This piece closes the top of a servo's metal sleeve and keeps motor, gear pins, output bearing and potentiometer in line. From the case's centre (x toward the lead) and underside, in mm: the 35.5×15.1 sleeve ends at z 15.5, with a 16.6×13.3 pocket (R1.75) 1.8 deep, centred at x 5.5; the 12 mm motor ends at z 16.2, x -8.94, its 4 mm bush and 3.3 mm pinion reaching 19.8; gears start at z 23.3, 18.8 and 18.4 on pins of 1.2, 1.2 and 1.5 at (-10.4, 0), (-5.40, 2.94) and (-1.23, -1.90). The first gear's wheel hangs down to z 21.2 around a 5 mm hollow; the second's is 6.7 across. A 4×7×2.5 bearing starts at z 17.5, x 6.7, takes 65 N, and sits above a 9×9×4 potentiometer (top at z 16.2) with a 2 mm shaft and, at its foot, a 0.5 mm lug for a 1.4 mm screw at x 13.4. Screws of 1.4 pass at (±15.8, ±5.4); the cover's 34.2×13.3 socket lands at z 17.1. Yearly need: 20,000.

So many seats at different heights, 20,000 times a year, call for a moulding. PA6-GF30 is stiff enough to hold the gear centres.

- **Sleeve and cover:** two lips, 1.2 mm thick and 0.06 mm oversize, push into the pocket. A 34.1 x 13.2 mm rim pilots the cover.
- **Motor:** a raised boss to z 20.9 houses the pinion. A 4.05 mm bore centres the bush.
- **First pin:** a 3 mm tower on the boss rises inside the wheel's hollow to z 23.25, leaving 0.05 mm under the gear and 1 mm around.
- **Second pin:** a 7.2 mm well clears the 6.7 mm wheel.
- **Bearing:** a 4.01 mm post gives a push fit. A 2.2 mm bore lets the potentiometer's shaft through. At 65 N, 1.25 mm above its foot, the post sees 81 / 5.8 = 14 MPa. Its 4.8 mm collar touches only the inner ring.
- **Potentiometer:** four cheeks stop it turning, and a boss takes its screw.

The model, in CadQuery:

```python
"""Deck. Carries the gear pins, the output's post, the motor's nose and the potentiometer."""

import math
import cadquery as cq


class Gear:
    """Involute spur teeth."""

    def __init__(self, module, teeth, shift=0):
        self.module, self.teeth, self.shift = module, teeth, shift


def centres(pinion, wheel):
    """Centre distance of a mesh."""
    return pinion.module * ((pinion.teeth + wheel.teeth) / 2 + pinion.shift + wheel.shift)


def polar(centre, radius, angle):
    return (centre[0] + radius * math.cos(math.radians(angle)), centre[1] + radius * math.sin(math.radians(angle)))


def heading(a, b):
    return math.degrees(math.atan2(b[1] - a[1], b[0] - a[0]))


def apex(a, b, from_a, from_b):
    """The point left of the line a to b at these distances from its ends."""
    base = math.dist(a, b)
    return polar(a, from_a, heading(a, b) + math.degrees(math.acos((from_a**2 + base**2 - from_b**2) / (2 * from_a * base))))


CASE_L, CASE_W = 35.5, 15.1
CASE_R = 0.7
WALL = 1.0
DRAFT = 0.5
LEAD_IN = 0.3
EDGE_BREAK = 0.15
ROOT_R = 0.3  # inside corners of the mouldings
ROOM = 0.2  # between a moulding and what it must not touch
SLEEVE_Z = 2.0
SLEEVE_H = 13.5
DECK_Z = SLEEVE_Z + SLEEVE_H
SCREW_X, SCREW_Y = 15.8, 5.4
CORNERS = [(sx * SCREW_X, sy * SCREW_Y) for sx in (-1, 1) for sy in (-1, 1)]
SCREW_PILOT_D = 1.2
MOTOR_PINION, FIRST_WHEEL = Gear(0.2, 14, 0.2), Gear(0.2, 32, -0.2)
PINION_A, WHEEL_B = Gear(0.25, 17, 0.6), Gear(0.25, 28, 0.1)
PINION_B, WHEEL_C = Gear(0.3, 12, 0.4), Gear(0.3, 30, -0.1)
PINION_C, OUTPUT_WHEEL = Gear(0.4, 10, 0.4), Gear(0.4, 30)
AT_OUTPUT, AT_A = (6.7, 0), (-10.4, 0)
C_HEADING = 193.5
AT_C = polar(AT_OUTPUT, centres(PINION_C, OUTPUT_WHEEL), C_HEADING)
AT_B = apex(AT_A, AT_C, centres(PINION_A, WHEEL_B), centres(PINION_B, WHEEL_C))
AT_MOTOR = (AT_B[0] - math.sqrt(centres(MOTOR_PINION, FIRST_WHEEL) ** 2 - AT_B[1] ** 2), 0)
PIN_A_D = 1.2
PIN_A_Z = 21.2
PIN_B_D = 1.2
PIN_B_Z = 16.7
PIN_C_D = 1.5
PIN_C_Z = 15.7
END_PLAY = 0.05
FIRST_Z = 18.8
WHEEL_A_Z = 21.2
HOLLOW_A_H = 2.1
PINION_A_Z = WHEEL_A_Z + HOLLOW_A_H
PINION_C_Z = 18.4
LOWER_BEARING = (4, 7, 2.5)  # MR74ZZ
POST_GRIP = 0.01  # the lower bearing is a push fit of about 50 N on the deck's hollow post
OUTPUT_Z = 17.5
MOTOR_Z, MOTOR_D, MOTOR_L = 2.2, 12.0, 14.0
NOSE_PLAY = 0.05
MOTOR_BUSH_D = 4.0
CEILING_Z = MOTOR_Z + MOTOR_L
TRAY_Z = CEILING_Z + WALL
FLANGE_TOP, RIM_TOP = 17.1, 18.0
RIM_L, RIM_W, RIM_R, RIM_WALL = 34.1, 13.2, 0.4, 0.8
LAND_D, CORNER_HOLE_D = 3.0, 1.5
BOSS_TOP, BOSS_R, BOSS_FLAT = 20.9, 6.6, 6.2
BOSS_NOSE_Y, BOSS_NOTCH, BOSS_LUG = 3.1, (-14.2, 4.9), (-13.5, 6.2)
WELL_D = 7.2  # room for the 6.7 mm wheel on pin B
TOWER_D, SOCKET_B_D, SOCKET_C_D = 3.0, 2.8, 3.2
POST_COLLAR_D, POST_BORE = 4.8, 2.2
CEILING_W = 7.2  # of the hollow under the deck, outside the bay
LIP_H, LIP_T, LIP_GRIP = 1.5, 1.2, 0.06  # deck and bottom cover are a push fit in the sleeve
CHEEK_T, CHEEK_PLAY = 0.9, 0.1
POT_SIDE, POT_H = 9.0, 4.0
POT_LUG_X, POT_LUG_T, POT_BOSS_D, POT_PILOT_L = 6.7, 0.5, 3.2, 4.5
POT_Z = CEILING_Z - POT_H
AT_POT_SCREW = (AT_OUTPUT[0] + POT_LUG_X, 0)
BAY_X0 = -2.4
BAY_X1 = 13.4
BAY_R = 1.0
END_WALL = 1.3
BAY_X = (BAY_X0 + BAY_X1) / 2
LEDGE_L, LEDGE_W, LEDGE_R = 16.6, 13.3, 1.75
COVER_WALL = 0.9


def level(z):
    return cq.Workplane("XY", origin=(0, 0, z))


def underside(z):
    """A workplane that faces down, to drill upward from."""
    return cq.Workplane(cq.Plane((0, 0, z), (1, 0, 0), (0, 0, -1)))


def disc(at, d, z0, z1):
    return level(z0).moveTo(*at).circle(d / 2).extrude(z1 - z0)


def rounded_block(length, width, radius, z0, z1, x=0):
    return level(z0).moveTo(x, 0).rect(length, width).extrude(z1 - z0).edges("|Z").fillet(radius)


def lips(root_z, tip_z):
    """Two lips that grip the long sides and the corners of a pocket in the sleeve's end."""
    return (
        rounded_block(LEDGE_L + LIP_GRIP, LEDGE_W + LIP_GRIP, LEDGE_R + LIP_GRIP / 2, root_z, tip_z, BAY_X)
        .faces("<Z").edges().chamfer(LEAD_IN)
        .cut(rounded_block(LEDGE_L - 2 * LIP_T, LEDGE_W - 2 * LIP_T, LEDGE_R - LIP_T, root_z, tip_z, BAY_X))
        .cut(level(root_z).moveTo(BAY_X, 0).rect(CASE_L, LEDGE_W - 2 * LEDGE_R).extrude(tip_z - root_z))
    )


def boss_outline():
    """The raised boss: round about pin A, with three flats and notches round the corner screws."""
    nose_x, (notch_x, notch_y) = AT_A[0] - BOSS_FLAT, BOSS_NOTCH
    nose = (nose_x, BOSS_NOSE_Y)
    return (
        cq.Sketch()
        .push([AT_A])
        .circle(BOSS_R)
        .rect(CASE_L, 2 * BOSS_FLAT, mode="i")
        .push([(notch_x - CASE_W / 2, 0)])
        .rect(CASE_W, CASE_W, mode="s")
        .reset()
        .polygon([nose, (nose_x, -BOSS_NOSE_Y), (notch_x, -notch_y), AT_A, (AT_A[0], BOSS_FLAT), BOSS_LUG, (notch_x, notch_y), nose])
        .clean()
    )


def deck_underside():
    """All that is hollow under the deck: the bay's ceiling, the motor's seat, the inside of the boss."""
    chamber_d, roof_z = MOTOR_BUSH_D + NOSE_PLAY, BOSS_TOP - COVER_WALL
    hollow_x1 = CASE_L / 2 - END_WALL
    room = (
        disc(AT_MOTOR, MOTOR_D + 2 * ROOM, DECK_Z, CEILING_Z)
        .union(rounded_block(hollow_x1 - AT_MOTOR[0], CEILING_W, BAY_R, DECK_Z, CEILING_Z, (hollow_x1 + AT_MOTOR[0]) / 2))
        .union(rounded_block(BAY_X1 - BAY_X0, LEDGE_W - 2 * LIP_T, BAY_R, DECK_Z, CEILING_Z, BAY_X))
        .cut(disc(AT_C, SOCKET_C_D, DECK_Z, CEILING_Z))
    )
    inside = (
        cq.Sketch()
        .push([AT_A])
        .circle(BOSS_FLAT - WALL)
        .push([AT_B])
        .circle(WELL_D / 2 + WALL, mode="s")
        .push([AT_MOTOR])
        .circle(MOTOR_D / 2, mode="i")
        .circle(chamber_d / 2 + WALL, mode="s")
        .reset()
        .clean()
    )
    room = room.union(level(CEILING_Z).placeSketch(inside).extrude(roof_z - CEILING_Z, taper=DRAFT))
    room = room.faces(">Z").edges().fillet(ROOT_R)
    # centres the motor, and houses its pinion
    return room.union(disc(AT_MOTOR, chamber_d, CEILING_Z, roof_z))


post_d, post_h = LOWER_BEARING[0] + POST_GRIP, LOWER_BEARING[2]
flange = rounded_block(CASE_L, CASE_W, CASE_R, DECK_Z, FLANGE_TOP).faces(">Z").edges().chamfer(EDGE_BREAK)
rim = rounded_block(RIM_L, RIM_W, RIM_R, FLANGE_TOP, RIM_TOP).faces(">Z").edges().chamfer(EDGE_BREAK)
tray = (
    level(TRAY_Z)
    .rect(RIM_L - 2 * RIM_WALL, RIM_W - 2 * RIM_WALL)
    .extrude(RIM_TOP - TRAY_Z)
    .cut(level(TRAY_Z).pushPoints(CORNERS).circle(LAND_D / 2).extrude(RIM_TOP - TRAY_Z))
)
part = flange.union(rim).cut(tray)

boss = level(TRAY_Z).placeSketch(boss_outline()).extrude(BOSS_TOP - TRAY_Z, taper=DRAFT)
part = part.union(boss).faces(">Z").edges().chamfer(EDGE_BREAK)
well = level(RIM_TOP).moveTo(*AT_B).circle(WELL_D / 2).extrude(BOSS_TOP - RIM_TOP, taper=-DRAFT)
well_floor = disc(AT_B, WELL_D, TRAY_Z, RIM_TOP).intersect(
    level(TRAY_Z).rect(RIM_L, RIM_W - 2 * RIM_WALL).extrude(RIM_TOP - TRAY_Z)
)
part = part.cut(well).cut(well_floor)

for at, d, z0, z1, edge in [
    (AT_A, TOWER_D, BOSS_TOP, PINION_A_Z - END_PLAY, LEAD_IN),
    (AT_B, SOCKET_B_D, TRAY_Z, FIRST_Z - END_PLAY, 0),
    (AT_C, SOCKET_C_D, TRAY_Z, PINION_C_Z - END_PLAY, 0),
    (AT_OUTPUT, POST_COLLAR_D, TRAY_Z, OUTPUT_Z, 0),
    (AT_OUTPUT, post_d, OUTPUT_Z, OUTPUT_Z + post_h, LEAD_IN),
]:
    tower = disc(at, d, z0, z1)
    if edge:
        tower = tower.faces(">Z").edges().chamfer(edge)
    part = part.union(tower)

part = part.cut(deck_underside())
part = part.union(disc(AT_C, SOCKET_C_D, PIN_C_Z - WALL, DECK_Z))
part = part.union(lips(CEILING_Z, DECK_Z - LIP_H))
# four cheeks clock the potentiometer
cheeks = (
    level(CEILING_Z)
    .center(*AT_OUTPUT)
    .rarray(POT_SIDE / 2, POT_SIDE + 2 * CHEEK_PLAY + CHEEK_T, 2, 2)
    .rect(CHEEK_T, CHEEK_T)
    .extrude(DECK_Z - LIP_H - CEILING_Z)
)
part = part.union(cheeks)
part = part.union(disc(AT_POT_SCREW, POT_BOSS_D, POT_Z + POT_LUG_T, CEILING_Z))

part = (
    part.copyWorkplane(underside(DECK_Z))
    .pushPoints(CORNERS)
    .cskHole(CORNER_HOLE_D, CORNER_HOLE_D + 2 * LEAD_IN, 90, RIM_TOP - DECK_Z)
)
part = part.cut(disc(AT_POT_SCREW, SCREW_PILOT_D, POT_Z, POT_Z + POT_PILOT_L))
part = (
    part.copyWorkplane(underside(CEILING_Z))
    .pushPoints([AT_OUTPUT])
    .cskHole(POST_BORE, POST_BORE + 2 * LEAD_IN, 90)
)
for at, d, z, gear_z in [(AT_A, PIN_A_D, PIN_A_Z, PINION_A_Z), (AT_B, PIN_B_D, PIN_B_Z, FIRST_Z), (AT_C, PIN_C_D, PIN_C_Z, PINION_C_Z)]:
    part = (
        part.copyWorkplane(level(gear_z - END_PLAY))
        .pushPoints([at])
        .cskHole(d, d + 2 * LEAD_IN, 90, gear_z - END_PLAY - z)
    )

result = part
```
